The right wall of a sealed, nitrogen-filled storage cabinet, 1,690 high, joins its floor, roof, back panel and three hollow front rails. Depths are from the shut doors' faces, heights from the wall's lower edge. The back panel's outer face is at depth 638.8. The rails start at depth 0, end open against the wall's inner face, and stand at heights 0 to 42, 823 to 859 and 1,640 to 1,690. Between them a door gasket lands at depth 32, from 26 to 41 mm inboard of the wall's outer face. Shelves 1,074 long enter from the front between two such walls, 1,200 apart outside. Two shelf uprights, at depths 85 and 565, bring 2.7 kN. The wall also takes two M4 screws (depth 252, heights 1,285 and 1,357), an M20 gas bulkhead (452, 1,382) and an M12 earth terminal (342, 28). The shop needs 400 a year.

The wall has to close the rails' ends, give the gasket a flat seat and let the shelves pass. One laser-cut sheet of 1.2 mm S235 does all three once folded. The load is small for it: 2,700 N over 606 x 1.2 mm is under 4 MPa.

The front edge folds inward as a 45 mm jamb at depth 32. That leaves 4 mm beyond the gasket, and 1,110 between two jambs for the 1,074 shelves. A 20 mm flange at the rear laps the back panel for welding.

At each rail the jamb is cut away and the wall runs forward as a flat ear to the doors' plane. Each ear is 2.4 mm lower than its rail, as high as the opening between the rail's two 1.2 mm flanges, which it shuts from outside.

The holes are 4.5 for the screws, 21 for the bulkhead and 13 for the terminal. Powder coating follows welding, with the earth point masked.

The part in CadQuery (millimetres):

```python
"""Right side."""

import cadquery as cq

T = 1.2
RELIEF = 3
SEAM = 0.2
CLEAR = {3: 3.4, 4: 4.5, 8: 9, 12: 13, 20: 21}
DEPTH = 640
BASE = 100
TOP = 1790
FACE = 32  # the frame's face, behind the doors
JAMB = 45
REAR_FLANGE = 20
BOTTOM_RAIL, MIDDLE_RAIL, OPENING = 42, 36, 781
HEIGHT = TOP - BASE
SILLS = [BASE + BOTTOM_RAIL, BASE + BOTTOM_RAIL + OPENING + MIDDLE_RAIL]
HEADS = [z + OPENING for z in SILLS]
RAILS = list(zip([BASE] + HEADS, SILLS + [TOP]))
METER_Y = 222
METER_Z = 1360
METER_PORTS = 122
METER_SCREWS = [(30, 25), (30, 97)]
FEED_Z = METER_Z + METER_PORTS
ELBOW_Y = 452
BULKHEAD_D = 20
EARTH_Y = 342
EARTH_Z = 128
EARTH_THREAD = 12

holes = True

part = (
    cq.Workplane("XY")
    .moveTo(-JAMB, FACE)
    .lineTo(-2 * T, FACE)
    .tangentArcPoint((0, FACE + 2 * T), relative=False)
    .lineTo(0, DEPTH - 2 * T)
    .tangentArcPoint((-2 * T, DEPTH), relative=False)
    .lineTo(-REAR_FLANGE, DEPTH)
    .lineTo(-REAR_FLANGE, DEPTH - T)
    .lineTo(-2 * T, DEPTH - T)
    .tangentArcPoint((-T, DEPTH - 2 * T), relative=False)
    .lineTo(-T, FACE + 2 * T)
    .tangentArcPoint((-2 * T, FACE + T), relative=False)
    .lineTo(-JAMB, FACE + T)
    .close()
    .extrude(HEIGHT)
)

for low, high in RAILS:  # three ears close the ends of the rails, whose flanges fill the slits beside them
    middle = (low + high) / 2 - BASE
    notch = (
        cq.Workplane("XY")
        .box(JAMB, FACE + RELIEF, high - low + 2 * SEAM, centered=(False, False, True))
        .translate((-JAMB, 0, middle))
    )
    ear = (
        cq.Workplane("XY")
        .box(T, FACE + RELIEF, high - low - 2 * T, centered=(False, False, True))
        .translate((-T, 0, middle))
    )
    part = part.cut(notch).union(ear)

if holes:
    bores = [(METER_Y + y, METER_Z + z, CLEAR[4]) for y, z in METER_SCREWS]
    for y, z, d in bores + [(ELBOW_Y, FEED_Z, CLEAR[BULKHEAD_D]), (EARTH_Y, EARTH_Z, CLEAR[EARTH_THREAD])]:
        part = part.cut(cq.Workplane("YZ").center(y, z - BASE).circle(d / 2).extrude(-T))

result = part
```
